Four of these hold the two decks of a conveyor pallet 120 mm apart; at 50 pallets a year that makes 200. The decks are flat aluminium, 8 mm thick below and 4 mm above. Each has a hole on the leg's axis for a countersunk 4 x 40 mm screw. From that axis it is 23 mm to the nearest deck edge and 35 mm to the nearest loudspeaker on the lower deck. The upper deck and its load weigh about 3 kg, and the belts start and stop gently. The pallet is handled daily in a dry hall, and has to be cheap.

With about 1 kg on the most loaded leg, strength isn't the question; cost and simple fastening are. Planed beech sawn to 120 mm takes wood screws directly, where a metal leg would need two tapped holes. Its grain runs lengthwise, the direction in which wood changes least with humidity, so the decks stay parallel.

The section is 35 x 35 mm. That gives the decks a broad foot against rocking, stays inside the deck's edge and clears the loudspeaker. The long edges are rounded to 1.5 mm for the hand.

Each end has a 2.8 mm pilot hole, 37 mm deep, for the 36 mm of screw that passes the thinner deck; it keeps the wood from splitting. End grain holds screws less well than side grain, which is acceptable: on the belts the load presses down, and when the pallet is lifted by its upper deck, the lower deck, its load and the legs hang about 5 kg, or 50 N, on the four upper screws, each of which holds several hundred newtons even in the end grain of beech.

CAD program (FreeCAD, mm):

```python
"""Pallet leg."""

import FreeCAD as App
import Part
from FreeCAD import Vector

UP = Vector(0, 0, 1)
DOWN = Vector(0, 0, -1)
PALLET_LEG = 35
PALLET_LEG_R = 1.5
PALLET_LEG_H = 120


def hole(shape, points, way, d, depth):
    """Holes in a face that looks toward way. They end in the drill's point."""
    for point in points:
        drill = Part.makeCylinder(d / 2, depth, point, -way)
        tip = Part.makeCone(d / 2, 0, 0.3 * d, point - way * depth, -way)
        shape = shape.cut(drill.fuse(tip))
    return shape


leg = Part.makeBox(PALLET_LEG, PALLET_LEG, PALLET_LEG_H, Vector(-PALLET_LEG / 2, -PALLET_LEG / 2, 0))
corners = [e for e in leg.Edges if abs(e.CenterOfMass.z - PALLET_LEG_H / 2) < 1e-6]
leg = leg.makeFillet(PALLET_LEG_R, corners)
leg = hole(leg, [Vector(0, 0, PALLET_LEG_H)], UP, 2.8, 37)
leg = hole(leg, [Vector(0, 0, 0)], DOWN, 2.8, 37)

result = leg
Part.show(result)
```
